One gearbox drives three lifting screws through a toothed belt, and this is the pulley on the gearbox. Heights count from the gearbox's face.

The shaft points up: 16 mm in diameter, 36 long, with a 22 mm collar up to 10 mm and an M5 thread in its end. A 5 × 5 × 18 key lies from 14 to 32 mm and stands 2 mm proud. The belt is HTD 5M, 15 mm wide, with its lower edge at 13.5 mm. It may carry 610 N; the shaft gives at most 17.1 Nm.

The screws turn at shaft speed, so their pulleys will copy your number of teeth. Keep within 55 mm of the axis. The closed belt is dropped on from above. Plan for 300 a year.

The belt's limit sets the size. With 36 teeth the pitch radius is 36 × 5 / 2π = 28.65 mm, and 17.1 Nm pulls with 597 N. With 35 it would be 614 N, too much. More teeth would only take room.

It is turned from 6061, the 36 grooves are milled and the keyway is broached. The key presses with 17.1 / 0.008 = 2.1 kN on 2 × 18 mm, or 59 MPa, which the alloy stands.

The body rests on the shaft's collar. A single 64 mm flange, 2 mm thick, lies at the bottom, so the belt drops on from above and can't sink. The toothed part is 18 mm wide and gives the belt 1.5 mm on either side.

Above the teeth a 24 mm hub runs on to 37 mm, 1 mm past the shaft's end. A washer under the end screw therefore clamps the pulley and not the shaft.

The part in CadQuery (millimetres):

```python
"""Motor pulley."""

import cadquery as cq

LEAD_IN = 0.5
PULLEY_TEETH, PULLEY_D, PULLEY_FLANGE, PULLEY_HUB, GROOVE_W, GROOVE_DEPTH, GROOVE_MOUTH_R = 36, 56.15, 64, 24, 3.2, 2.2, 0.5  # HTD 5M
PULLEY_Z = 151
PULLEY_FLANGE_T = 2
PULLEY_W = 18
KEY = 5
KEYWAY_DEPTH = 2.3
LIFT_FACE = 141
SHAFT_D = 16
SHAFT_END = 36


def rod(d, z0, z1):
    return cq.Workplane("XY", origin=(0, 0, z0)).circle(d / 2).extrude(z1 - z0)


def keyway(bore):
    return cq.Workplane("XY").box(bore / 2 + KEYWAY_DEPTH, KEY, 200, centered=(False, True, True))


GROOVE_R = PULLEY_D / 2 - GROOVE_DEPTH + GROOVE_W / 2


def pulley(bore, low, high):
    """z = 0 is the underside of the flange; the hub runs from low to high."""
    top = PULLEY_FLANGE_T + PULLEY_W
    teeth = (
        cq.Workplane("XY")
        .circle(PULLEY_D / 2)
        .extrude(top)
        .polarArray(GROOVE_R, 0, 360, PULLEY_TEETH)
        .circle(GROOVE_W / 2)
        .cutThruAll()
        .edges("|Z")
        .fillet(GROOVE_MOUTH_R)
    )
    return (
        teeth
        .union(rod(PULLEY_FLANGE, 0, PULLEY_FLANGE_T))
        .union(rod(PULLEY_HUB, low, high))
        .faces("<Z")
        .workplane(origin=(0, 0, low))
        .cskHole(bore, bore + 2 * LEAD_IN, 90)
        .cut(keyway(bore))
    )


MOTOR_HUB_TOP = LIFT_FACE + SHAFT_END + 1

result = pulley(SHAFT_D, 0, MOTOR_HUB_TOP - PULLEY_Z)
```
